Needed: the right-hand bearing side of a sensor head that swivels 90 degrees. Datum: swivel axis; y to the rear, z up.

- A bearing, 16 mm outside and 5 mm wide, carries the pivot.
- A brake of 44 mm diameter sits on the inner face, with three M3 screws on a 36 mm circle.
- The inner face meets the edge of a back plate, y 43 to 53: M4 threads at z 0, 35 and 98, 4 mm dowels at z 12 and 115. Right behind it is the slide's edge, in the same plane, which must not disturb the location.
- A shelf meets the inner face at z 45 to 55, with M4 threads at y -28 and 10.
- Stops: 5 mm pins at y -24.5, z -30 and at y 25.5, z 32. The motor gives 0.7 N m.
- A home switch is fixed outside by M3 at y 18, z -14.
- A clip for its cable is fixed outside by M3 at y 23, z 18.
- 25 a year.

Bearing, brake and stops must agree on one axis, so I put them all in one 12 mm plate of 6061, milled. The bearing's bore runs straight through at 16 mm.

Two dowels place the cheek on the back plate, one in a hole and one in a slot that points at it. The cheek reaches to y 56 and so laps the slide's edge. A rebate 0.5 mm deep, from y 52.5 rearward, keeps it off that edge, and the dowels alone decide.

The lower stop pin is pressed through the full 12 mm and the upper one 6 mm deep. At 30 mm from the axis, 0.7 N m is only 23 N on a pin. The M4 screws are counterbored 4 mm, so their heads end flush outside. The outline slopes from above the shelf's front up to the top of the back plate and is cut away below at the rear.

CAD program (OpenSCAD, mm):

```openscad
// Head cheek.

$fn = 96;
EPS = 0.01;

PITCH = 0.5;      // M3
CORE = 2.5;       // M3
CLEAR = 4.5;      // M4
COUNTERBORE = 8;  // M4
LEAD_IN = 0.5;
// reamed under and over the size of an m6 dowel
PRESS = 0.01;
SLIP = 0.02;
DOWEL_SLOT = 1.5;  // the second seat of a pair of dowels is a slot so much longer than wide
FLOAT_D = 16;
Z_PLATE_T = 10;
SWIVEL_Y = -63;
BACK_T = 10;
BACK_TOP = 145;
BACK_Y = -SWIVEL_Y - Z_PLATE_T - BACK_T;
CHEEK_T = 12;
CHEEK_RELIEF = 0.5;  // a rebate where the cheek laps the slide's edge, so that the dowels alone place the head

// Points on the cheek are [y, z].
CHEEK_OUTLINE = [[56, 143], [17, 143], [-39, 76], [-39, -37], [12, -37], [56, -10]];
CHEEK_SCREWS = [for (z = [0, 35, 98]) [BACK_Y + BACK_T / 2, z]];
CHEEK_DOWELS = [for (z = [12, 115]) [BACK_Y + BACK_T / 2, z]];
SHELF_Z = 45;
SHELF_T = 10;
SHELF_SCREWS = [for (y = [-28, 10]) [y, SHELF_Z + SHELF_T / 2]];
SWIVEL_BRAKE_CIRCLE = 36;
SWIVEL_BRAKE_SCREWS = [for (a = [30, 150, 270]) SWIVEL_BRAKE_CIRCLE / 2 * [cos(a), sin(a)]];
HUB_FRONT = -27;
HEAD_PLATE_T = 10;
HEAD_PLATE_TOP = 23;
STOP_PIN_D = 5;
STOP_PIN_DEPTHS = [CHEEK_T + EPS, 6];
STOP_PINS = [
    [HUB_FRONT + STOP_PIN_D / 2, -30],
    [HEAD_PLATE_TOP + STOP_PIN_D / 2, HEAD_PLATE_T / 2 - HUB_FRONT]
];
HOME_SWITCH = [18, -14];
CHEEK_CLIP = [23, 18];
DOWEL_DEPTH = 7;  // of the seats of 4 x 12 dowels

// Holes in the left face, x = 0.
module drilled_left(points, d, depth) {
    for (p = points)
        translate([p[0], p[1], -EPS])
            cylinder(d = d, h = depth + EPS);
}

// Holes in the right face, x = CHEEK_T.
module drilled_right(points, d, depth) {
    for (p = points)
        translate([p[0], p[1], CHEEK_T - depth])
            cylinder(d = d, h = depth + EPS);
}

module seat(d) {
    drilled_right([[0, 0]], d, CHEEK_T + EPS);
    translate([0, 0, CHEEK_T - LEAD_IN])
        cylinder(r1 = d / 2, r2 = d / 2 + LEAD_IN + EPS, h = LEAD_IN + EPS);
}

// A hole, and a slot that points at it, slide onto a pair of dowels.
module located(pair, d, depth) {
    drilled_left([pair[0]], d + SLIP, depth);
    hull()
        drilled_left([for (s = [-1, 1]) pair[1] + [0, s * DOWEL_SLOT / 2]], d + SLIP, depth);
}

// Blind threads; the core hole goes three pitches deeper.
module tapped(points, d, depth) {
    drilled_left(points, d, depth);
    drilled_left(points, CORE, depth + 3 * PITCH);
}

module counterbored(points, bore) {
    drilled_right(points, CLEAR, CHEEK_T + EPS);
    drilled_right(points, COUNTERBORE, bore);
}

module cheek() {
    // drawn flat, then stood up with its thickness along x
    rotate([90, 0, 90])
        difference() {
            linear_extrude(CHEEK_T)
                offset(r = 2) offset(delta = -2)
                    polygon(CHEEK_OUTLINE);
            translate([BACK_Y + BACK_T - CHEEK_RELIEF, -BACK_TOP, -EPS])
                cube([BACK_T + CHEEK_RELIEF, 2 * BACK_TOP, CHEEK_RELIEF + EPS]);
            seat(FLOAT_D);
            located(CHEEK_DOWELS, 4, DOWEL_DEPTH);
            tapped(SWIVEL_BRAKE_SCREWS, 3, 6.5);
            // holes that grip their pins
            for (i = [0, 1])
                drilled_left([STOP_PINS[i]], STOP_PIN_D - PRESS, STOP_PIN_DEPTHS[i]);
            counterbored(concat(CHEEK_SCREWS, SHELF_SCREWS), 4);
            drilled_right([HOME_SWITCH, CHEEK_CLIP], 3, CHEEK_T + EPS);
        }
}

cheek();
```
